Staff steer a heated cabinet by a recessed grip in each side wall. Please design that grip.

It fits a 36 x 130 mm upright rectangular hole in a 1.52 mm aluminium skin. Measured inward from the skin's outer face, the hot liner begins at 26.5 mm and can reach 90 °C; the grip must not touch it. The insulation is cut away around the hole. Outside, keep within 5 mm of the skin so that it doesn't catch on door frames.

Rolling the loaded cabinet, 200 kg, takes about 60 N, and all of it may come on one grip. It is wiped daily with detergent. It has to go in from outside, since the back is closed by then, and without loose fasteners. We need 5,000 a year.

The back is out of reach, so the grip has to hold itself from the front. A polypropylene moulding can do that: it flexes, stands detergent and conducts little heat.

It is a cup with a 46 x 140 mm rim that covers the hole by 5 mm all round and stands 2 mm proud. The cup is 0.3 mm smaller than the hole and goes 22 mm deep, which leaves 4.5 mm to the liner. Fingers get 22 mm from the rim's face to the floor.

Two pairs of barbs on the long sides, 16 mm wide and 70 mm apart, each overlap the hole's edge by 0.6 mm. Their sloped backs let them ride in, and they catch 1.62 mm behind the rim, just clear of the 1.52 mm skin. A pull along the wall bears on the hole's edge, but the fingers press up to 20 mm behind the skin, so it also tilts the cup against the barbs on that side. At worst 60 N x 20 mm, over the 41 mm from the rim's far edge to these barbs, puts 29 N on the two. That is 1.5 MPa on their 16 x 0.6 mm ledges, which polypropylene bears easily, and the pull itself keeps them hooked.

Walls of about 2 mm with 2° of draft let it leave the mould; the barbs need slides.

CAD program (CadQuery, mm):

```python
"""Side pull."""

import math

import cadquery as cq

SHEET = 1.52
PULL_W = 46
PULL_H = 140
PULL_CUT, PULL_DEEP, PULL_WALL = (36, 130), 22, 2
BARB, BARB_L, BARB_PITCH = 0.6, 16, 70
DRAFT = 1

w, h = PULL_CUT

flange = cq.Sketch().rect(PULL_W, PULL_H).vertices().fillet(2)
pull = cq.Workplane("XY").placeSketch(flange).extrude(PULL_WALL, taper=3 * DRAFT)

outline = cq.Sketch().rect(w - 0.3, h - 0.3).vertices().fillet(4)
cup = (
    cq.Workplane("XY")
    .placeSketch(outline)
    .extrude(-PULL_DEEP, taper=2 * DRAFT)
    .faces("<Z")
    .edges()
    .fillet(3)
)
pull = pull.union(cup)

barb_top = -SHEET - 0.1
barb_x = w / 2 + BARB
barb_run = 5 / math.tan(math.radians(76))
for y in (-BARB_PITCH / 2, BARB_PITCH / 2):
    barb = (
        cq.Workplane("XZ", origin=(0, y, 0))
        .polyline(
            [
                (-barb_x, barb_top),
                (-barb_x + barb_run, barb_top - 5),
                (barb_x - barb_run, barb_top - 5),
                (barb_x, barb_top),
            ]
        )
        .close()
        .extrude(BARB_L / 2, both=True)
    )
    pull = pull.union(barb)

opening = (
    cq.Sketch()
    .rect(w - 2 * PULL_WALL, h - 2 * PULL_WALL)
    .vertices()
    .fillet(2.5)
)
pocket = (
    cq.Workplane("XY", origin=(0, 0, PULL_WALL))
    .placeSketch(opening)
    .extrude(-PULL_DEEP, taper=2 * DRAFT)
    .faces("<Z")
    .edges()
    .fillet(1)
)

result = pull.cut(pocket)
```
